Behind a motor's wiring housing sits a brake, and this piece closes the one and carries the other; 5,000 are needed a year. Positions are rearward from its joint with the housing. The housing has a 75 mm centring bore, an 85 mm square outline with notched corners, and four M4 cap screws coming from the rear at 43 mm radius, 57 degrees from horizontal and every 90 degrees. The brake's front is a ring 60 mm across, whose face must lie at 3 mm on a 0.5 mm shim. Three M4 screws hold it at 26 mm radius, at 90, 210 and 330 degrees, reaching to -12 mm. A 47 mm armature turns at -3.2 to 2.8 mm, and a 41.6 mm hub flange at -7.4 to -3.8 mm. The brake weighs 0.75 kg and holds 4.5 N m; loose leads lie in front.

The cover needs a spigot, a stepped room and deep screw bosses in one piece, so it is die-cast in A380. Only the joint face, the spigot and the ring's seat are turned.

The plate is 6 mm thick. Its seat for the brake ring is 60.2 mm across and lies at 2.5 mm, so ring and 0.5 mm shim bring the face to 3 mm. The armature turns in a 49 mm room, 1 mm clear all round. Ahead of it a lip closes the opening to 43 mm, 0.7 mm from the hub's flange, which keeps loose leads away from the armature.

Three bosses reach forward to -12.5 mm and give the brake screws 7 mm of thread. At 4.5 N m each screw would see 58 N across it if friction did nothing. Behind the threads, open slots let the screws pass beside the armature. The housing screws' heads are sunk 4 mm, flush with the rear face.

The part in FreeCAD (millimetres):

```python
"""Rear cover. Closes the connection housing and carries the brake."""

import math
import FreeCAD as App
import Part
from FreeCAD import Vector

SIDE = 85
MOUNT_SQUARE = 70
NOTCH_R = 5.5  # about the mounting holes: room for the heads of M6 screws to ISO 4762
NOTCH = MOUNT_SQUARE / 2 - NOTCH_R  # from the axis to the walls of the corner notches
EDGE_R = 1.5
COVER_L = 6
STOCK = 0.5  # on cast faces that are machined
DRAFT = 1
CORE_DRAFT = 2.5
LEAD = 0.5  # lead-in chamfer
BREAK = 0.3  # broken edge
SPIGOT_D = 75
SPIGOT_H = 3.5
SPIGOT_PLAY = 0.06
JOIN_R = 43  # the four housing screws
JOIN_ANGLES = [57 + 90 * k for k in range(4)]
JOIN_SINK = (7.4, 4)
JOIN_HOLE = 4.4
ARMATURE_ROOM = (49, 5)  # in the cover: diameter, and depth ahead of its joint face
COVER_COLLAR = (57, 8)  # round that room
BOSS_D = 8.2  # of the brake screws
BOSS_L = 12.5
SCREW_WAY = 4.8  # their ways past the armature
PASSAGE_D = 43
RING_D = 60
RING_SUNK = 3
BRAKE_SHIM_T = 0.5  # between cover and ring, chosen from 0.3 to 0.7 in steps of 0.05 to set the brake's gap
BRAKE_PLAY = 0.2  # in the ring's two seats: it moves a little in hardening
BRAKE_SCREW_R = 26
BRAKE_ANGLES = [90, 210, 330]

AXIS = Vector(0, 0, 1)


def polar(r, angle):
    return r * math.cos(math.radians(angle)), r * math.sin(math.radians(angle))


def circle_of(r, angles):
    return [polar(r, a) for a in angles]


def slope(length, angle):
    return length * math.tan(math.radians(angle))


def revolved(points):
    """A round feature, from half its section: points (radius, z)."""
    corners = [Vector(0, r, z) for r, z in points]
    face = Part.Face(Part.makePolygon(corners + corners[:1]))
    return face.revolve(Vector(0, 0, 0), AXIS, 360)


def circles_at(piece, z):
    """The piece's circular edges about its axis at that height, smallest first."""
    circles = [e for e in piece.Edges
               if isinstance(e.Curve, Part.Circle) and (e.Curve.Center - Vector(0, 0, z)).Length < 0.01]
    return sorted(circles, key=lambda e: e.Curve.Radius)


def notched_outline(z, inset=0, edge_r=EDGE_R):
    """The square with four corner notches that shields, fins and housing share."""
    side, notch, notch_r = SIDE / 2 - inset, NOTCH - inset, NOTCH_R + inset
    c = math.sqrt(0.5)
    edges = []
    for k in range(4):
        turn = App.Rotation(AXIS, 90 * k)

        def at(x, y):
            return turn.multVec(Vector(x, y, z))

        a = at(side, edge_r - notch)
        b = at(side, notch - edge_r)
        b_mid = at(side - edge_r + c * edge_r, notch - edge_r + c * edge_r)
        d = at(side - edge_r, notch)
        e = at(notch + notch_r, notch)
        e_mid = at(notch + notch_r - c * notch_r, notch + notch_r - c * notch_r)
        f = at(notch, notch + notch_r)
        g = at(notch, side - edge_r)
        g_mid = at(notch - edge_r + c * edge_r, side - edge_r + c * edge_r)
        h = at(notch - edge_r, side)
        edges += [
            Part.LineSegment(a, b).toShape(),
            Part.Arc(b, b_mid, d).toShape(),
            Part.LineSegment(d, e).toShape(),
            Part.Arc(e, e_mid, f).toShape(),
            Part.LineSegment(f, g).toShape(),
            Part.Arc(g, g_mid, h).toShape(),
        ]
    return Part.Wire(edges)


def slot_outline(z, r):
    """A slot of that end radius on the x axis, its outer end about the brake screw."""
    x0, x1 = BRAKE_SCREW_R - SCREW_WAY, BRAKE_SCREW_R
    return Part.Wire([
        Part.LineSegment(Vector(x0, -r, z), Vector(x1, -r, z)).toShape(),
        Part.Arc(Vector(x1, -r, z), Vector(x1 + r, 0, z), Vector(x1, r, z)).toShape(),
        Part.LineSegment(Vector(x1, r, z), Vector(x0, r, z)).toShape(),
        Part.Arc(Vector(x0, r, z), Vector(x0 - r, 0, z), Vector(x0, -r, z)).toShape(),
    ])


SPIGOT_FIT_R = (SPIGOT_D - SPIGOT_PLAY) / 2


def spigot_blank(face, way):
    """The cast ring of a spigot, on a face that looks along way."""
    root, tip = face + way * STOCK, face + way * SPIGOT_H
    return revolved([(SPIGOT_D / 2 + STOCK + 0.1, root), (SPIGOT_D / 2 + STOCK, tip),
                     (SPIGOT_D / 2 - 2, tip), (SPIGOT_D / 2 - 2.2, root)])


def spigot_stock(face, way):
    """What the lathe takes off that face and its spigot."""
    tip = face + way * SPIGOT_H
    return revolved([(SIDE, face), (SPIGOT_FIT_R, face), (SPIGOT_FIT_R, tip - way * LEAD),
                     (SPIGOT_FIT_R - 2 * LEAD, tip + way * LEAD), (SIDE, tip + way * LEAD)])


RING_SEAT_R = (RING_D + BRAKE_PLAY) / 2
RING_SEAT_Z = COVER_L - RING_SUNK - BRAKE_SHIM_T
COVER_INSET = 0.5  # flush with the housing's drafted sides


def cover_casting():
    face, seat, floor = -STOCK, RING_SEAT_Z + STOCK, -ARMATURE_ROOM[1]
    room = ARMATURE_ROOM[0] / 2

    lean = slope(COVER_L - face, 2 * DRAFT)
    cover = Part.makeLoft([notched_outline(face, COVER_INSET),
                           notched_outline(COVER_L, COVER_INSET + lean, EDGE_R - lean)], True, True)
    cover = cover.makeFillet(0.6, [e for e in cover.Edges if abs(e.CenterOfMass.z - COVER_L) < 0.001])

    collar_r, collar_h = COVER_COLLAR[0] / 2, COVER_COLLAR[1] + face
    collar = revolved([(0, -COVER_COLLAR[1]), (collar_r, -COVER_COLLAR[1]),
                       (collar_r + slope(collar_h, CORE_DRAFT), face), (0, face)])
    boss_h = BOSS_L + face
    boss = Part.makeCone(BOSS_D / 2, BOSS_D / 2 + slope(boss_h, 1.5), boss_h, Vector(-BRAKE_SCREW_R, 0, -BOSS_L))
    bosses = [boss.rotated(Vector(0, 0, 0), AXIS, a - 180) for a in BRAKE_ANGLES]
    cover = cover.multiFuse([spigot_blank(0, -1), collar] + bosses).removeSplitter()

    # roots of collar, bosses and spigot, inside the spigot
    roots = [e for e in cover.Edges
             if abs(e.CenterOfMass.z - face) < 0.001
             and math.hypot(e.Vertexes[0].X, e.Vertexes[0].Y) < SPIGOT_D / 2]
    cover = cover.makeFillet(0.8, roots)

    # way of the brake hub, room of the armature, and seat of the brake ring
    cover = cover.cut(revolved([
        (0, -COVER_COLLAR[1]), (PASSAGE_D / 2, -COVER_COLLAR[1]), (PASSAGE_D / 2 + 0.1, floor), (room, floor),
        (room + slope(seat - floor, CORE_DRAFT), seat),
        (RING_D / 2 - STOCK, seat), (RING_D / 2 - STOCK + 0.1, COVER_L), (0, COVER_L)])).removeSplitter()
    cover = cover.makeFillet(0.5, [circles_at(cover, floor)[-1], circles_at(cover, seat)[-1]])

    slot = Part.makeLoft([slot_outline(floor, SCREW_WAY / 2),
                          slot_outline(seat, SCREW_WAY / 2 + slope(seat - floor, 1.5))], True, True)
    cuts = [slot.rotated(Vector(0, 0, 0), AXIS, a) for a in BRAKE_ANGLES]
    cover = cover.cut(cuts)

    sink_z = COVER_L - JOIN_SINK[1]
    for d, to in ((JOIN_HOLE, face), (JOIN_SINK[0], COVER_L)):  # the housing screws' holes and the seats of their heads
        h = abs(to - sink_z)
        way = Vector(0, 0, math.copysign(1, to - sink_z))
        cover = cover.cut([Part.makeCone(d / 2, d / 2 + slope(h, 2 * DRAFT), h, Vector(x, y, sink_z), way)
                           for x, y in circle_of(JOIN_R, JOIN_ANGLES)])
    return cover.removeSplitter()


cover = cover_casting()
cover = cover.cut(spigot_stock(0, -1))
cover = cover.cut(revolved([(0, RING_SEAT_Z), (RING_SEAT_R, RING_SEAT_Z), (RING_SEAT_R, COVER_L - BREAK),
                            (RING_SEAT_R + BREAK, COVER_L), (0, COVER_L)]))
cover = cover.cut([Part.makeCylinder(2, BOSS_L + COVER_L, Vector(x, y, -BOSS_L))
                   for x, y in circle_of(BRAKE_SCREW_R, BRAKE_ANGLES)])

result = cover.removeSplitter()
Part.show(result)
```
